Three free-swinging blades on a robotic mower need a carrier that spins at 2,500 rpm in either direction. Datum: spindle axis, z = 0 at the blades' underside, z up.

- Drive: a hub with a flat face at z = 9 mm, 44 mm across, and a 16 mm spigot below it down to z = 6. It has three M4 threads at radius 16 mm, at 90°, 210° and 330°.
- Blades: pivots at radius 88 mm, at 30°, 150° and 270°. Each turns on a shoulder screw, M4 × 6, whose shoulder ends at z = 1.4. Each pulls outward with 18 N and is replaced by the owner.
- Nothing but the blades and their screws may hang below z = 0.
- A fixed shield covers it: underside at z = 31 mm, inner radius 113 mm at z = 12.
- It should lift the grass toward the blades and stay in balance.
- Stones, wet clippings. 15,000 a year.

Glass-filled nylon takes stone hits and carries fan ribs in the same injection moulding, parted at the underside and gated at the rim.

The disc is 3 mm thick and 196 mm across. Its middle is dished up to z = 6, so the M4 heads, 3.1 mm high, end 2.9 mm above the blades' underside. Outside radius 68 mm it runs flat at z = 1.4, which gives the blades a level face to swing under.

Owners change blades, and threads cut in nylon would wear. Each pivot therefore has a 12 mm boss with a 5.6 mm hole for a brass threaded insert.

Nine ribs stand up to 8 mm above the disc and move air as it turns. They are radial, so they work in both directions. Nine is a multiple of three, so ribs and pivots repeat every 120° and the disc is balanced by its shape.

The part in build123d (millimetres):

```python
"""Blade disc."""

import math
from build123d import *

WALL = 3
DRAFT = 1
RIB_DRAFT = 0.6
BLADE_R = 88
BLADE_ANGLES = (30, 150, 270)
DISC_R, DISC_Z, DISC_HUB_Z, FAN_RIBS = 98, 1.4, 6, 9
BLADE_INSERT = (4, 5.6, 5.7)
HUB_SPIGOT = 16
HUB_SCREW_R = 16


def lean(height, draft=DRAFT):
    return abs(height) * math.tan(math.radians(draft))


def polar(radius, angle):
    return radius * math.cos(math.radians(angle)), radius * math.sin(math.radians(angle))


def outline(points, radius=0, grow=0):
    """A sketch through these corners, rounded, and offset outward by grow."""
    with BuildSketch() as sketch:
        with BuildLine():
            Polyline(*points, close=True)
        make_face()
        if radius:
            fillet(sketch.vertices(), radius)
        if grow:
            offset(amount=grow)
    return sketch.sketch


def section(points):
    """A sketch of (radius, z) corners, to revolve about z."""
    return Plane.XZ * outline(points)


def drafted(sketch, wide, narrow, draft=DRAFT):
    """The sketch, extruded from z = wide to z = narrow with draft."""
    face = Pos(0, 0, wide) * sketch.face()
    if face.normal_at().Z * (narrow - wide) < 0:
        face = -face
    return Solid.extrude_taper(face, (0, 0, narrow - wide), draft)


def rib(a, b, root, tip, thickness=2):
    """A drafted rib from a to b in plan, so thick at z = root."""
    way = Vector(*b) - Vector(*a)
    side = Vector(-way.Y, way.X).normalized() * thickness / 2
    return drafted(outline([Vector(*a) - side, Vector(*b) - side, Vector(*b) + side, Vector(*a) + side]), root, tip, RIB_DRAFT)


def turned(points):
    return Solid.revolve(section(points).face(), 360, Axis.Z)


def post(d, tip, root, draft=RIB_DRAFT):
    """A drafted round post, d across at z = tip."""
    return turned([(0, tip), (d / 2, tip), (d / 2 + lean(root - tip, draft), root), (0, root)])


def bore(d, mouth, floor, lead=0.4, draft=0):
    """A round hole with a lead-in, d across at z = mouth."""
    way = math.copysign(1, floor - mouth)
    return turned([(0, mouth), (d / 2 + lead, mouth), (d / 2, mouth + way * lead), (d / 2 - lean(floor - mouth, draft), floor), (0, floor)])


def hole(d, z0, z1):
    return Solid.make_cylinder(d / 2, abs(z1 - z0), Plane.XY.offset(min(z0, z1)))


def disc_line(rise=0):
    return [(0, DISC_HUB_Z + rise), (30, DISC_HUB_Z + rise), (68, DISC_Z + rise), (DISC_R, DISC_Z + rise)]


with BuildPart() as disc:
    revolve(section([*disc_line(), *disc_line(WALL)[::-1]]), Axis.Z)
    add([rib(polar(34, a), polar(DISC_R - 2, a), DISC_Z, DISC_Z + 11, 2.2) for a in range(10, 360, 360 // FAN_RIBS)])  # they draw the grass up
    revolve(section([*disc_line(), (DISC_R, -5), (0, -5)]), Axis.Z, mode=Mode.SUBTRACT)
    with Locations(*[polar(BLADE_R, a) for a in BLADE_ANGLES]):
        add(post(12, DISC_Z + 8, DISC_Z + 1))
        add(bore(BLADE_INSERT[1], DISC_Z, DISC_Z + 8, 0.1), mode=Mode.SUBTRACT)
    add([Pos(*polar(HUB_SCREW_R, a + 60)) * hole(4.5, 0, 12) for a in BLADE_ANGLES] + [hole(HUB_SPIGOT + 0.2, 0, 12)], mode=Mode.SUBTRACT)

result = disc.part
```
